A CXP optical module plugs into a die-cast cage on a circuit board. Design the heat sink that rests on the module's snout and keeps its case below 70 °C in 40 °C air at 3 m/s. 3,000 a year.

Sizes in mm: z above the board; y back along the port from a datum 29.5 ahead of the cage's mouth.
- Cage roof: underside z 10.5, top z 11.5. Its window is 14.4 wide, y 38.3 to 91.5. The cage's back wall follows, y 91.5 to 93.
- The snout enters from the front below the roof, as far as y 58, and must lift the sink to make contact.
- Two sprung clips press down at z 12.8: at 8.2 to 9.7 either side of the axis around y 47.8, and at 9.1 to 10.2 around y 77. Their cross bars, underside z 13.8, lie at y 38.3-39.8, 55.7-57.2, 61-62.5 and 88.5-93.
- Room: 24.6 wide, back to y 120, up to z 16.2 with a module in.

The sink must float, so it touches only the module, the clips and the cage. It is sawn from a 6063 extrusion 78 mm long, milled, tumbled and black-anodised.

A boss 14 mm wide drops through the window to z 9.85, 0.65 mm below the roof's underside. The snout lifts it, helped by a 0.8 mm chamfer on the front edge. A groove 2 mm wide straddles the cage's 1.5 mm back wall and stops the sink sliding along with the module. It is 1.65 mm deep, so it still holds when the sink is fully raised.

The front field of 6 × 6 pins is 15.3 mm wide and the flat behind it 17.6 mm. Both lie between the cross bars and leave ledges for the clips. The flat leads heat back to 8 × 8 pins behind the cage, which fill the whole 23.3 mm width. Fully raised, they reach z 15.65. I estimate a case near 65 °C, still to be tested. The brief gives no heat for the module, so ask for it first: 41 cm² in the air at about 50 W/m²K makes 5 K/W, and contact and base add about 2. So 65 °C stands for about 3.5 W, and 70 °C for 4.3 W.

The ledges beside the flat are milled 0.7 mm lower than the front ones, to z 12.1, so that only the front clip presses and the sink lies flat on the snout. The rear clip sits 19 mm behind the snout's end, the front clip only 10.2 mm ahead of it. Their leaves differ only in width, 1.1 and 1.5 mm, so on level ledges their moments would be as 20.9 to 15.3. Fully raised, the sink would tip back by 0.3° and gape 0.1 mm at its front edge. At 3.5 W that wedge of air would add over 10 °C, and the case would pass 70 °C. The lower ledges rise to z 12.75 at most, 0.05 mm short of the rear leaves. Should these sit 0.2 mm low, they would press by 0.15 mm against the front clip's 0.65 mm, with a third of its moment, and the sink would still lie flat.

The part in CadQuery (millimetres):

```python
"""CXP sink. Its front end rides on the module's snout, and its flat leads the heat on to the rear pins."""

import cadquery as cq

CAGE_T = 0.3
CXP_H = 10.2
CXP_T = 1.5
CXP_TO = 93
CXP_TOP = CAGE_T + CXP_H + 1
RIDER_W, RIDER_BOSS, RIDER_Z, LEDGE_Z, RIDER_TOP, RIDER_GAP, RIDER_LEAD = 23.3, 14, 9.85, 12.8, 15, 1.5, 0.8
RIDER, RIDER_FLAT = (38.5, 116.5), (17.6, 62.7, 88.1, 14.1)  # from, to; its flat: width, from, to, top
RIDER_PINS = [(6, 1.3, 47.7), (8, 1.6, 104.85)]  # pins a side, their size, middle of the field
RIDER_GROOVE = (CXP_TO - CXP_T / 2, 2)  # middle and width; it keys the sink on the cage's back wall
RIDER_STEP = 0.7  # the ledges beside the flat lie lower by this, so that the rear clip doesn't tip the raised sink
UP = (True, True, False)


def both_sides(corners):
    """Corners on the right, and back along their mirror images."""
    return corners + [(-x, *rest) for x, *rest in corners[::-1]]


def rider_section():
    """Section up to the ledges, with a boss for the cage's window; the extruded bar reaches RIDER_TOP."""
    return both_sides([(RIDER_BOSS / 2, RIDER_Z), (RIDER_BOSS / 2, CXP_TOP), (RIDER_W / 2, CXP_TOP), (RIDER_W / 2, LEDGE_Z)])


width, start, end, top = RIDER_FLAT
sink = (
    cq.Workplane("XZ", origin=(0, RIDER[0], 0))
    .polyline(rider_section())
    .close()
    .extrude(RIDER[0] - RIDER[1])
    .faces("<Z")
    .edges("<Y")
    .chamfer(RIDER_LEAD)  # lead-in for the module
)
for count, size, middle in RIDER_PINS:
    pins = (
        cq.Workplane("XY", origin=(0, middle, LEDGE_Z))
        .rarray(size + RIDER_GAP, size + RIDER_GAP, count, count)
        .rect(size, size)
        .extrude(RIDER_TOP - LEDGE_Z)
    )
    sink = sink.union(pins)
low = LEDGE_Z - RIDER_STEP
step = cq.Workplane("XY", origin=(0, (start + end) / 2, low)).box(  # its corners may keep a cutter's radius of up to 2
    RIDER_W, end - start, RIDER_STEP, centered=UP
)
flat = cq.Workplane("XY", origin=(0, (start + end) / 2, low)).box(width, end - start, top - low, centered=UP)
groove = cq.Workplane("XY", origin=(0, RIDER_GROOVE[0], RIDER_Z)).box(
    RIDER_W, RIDER_GROOVE[1], CXP_TOP - RIDER_Z, centered=UP
)

result = sink.cut(step).union(flat).cut(groove)
```
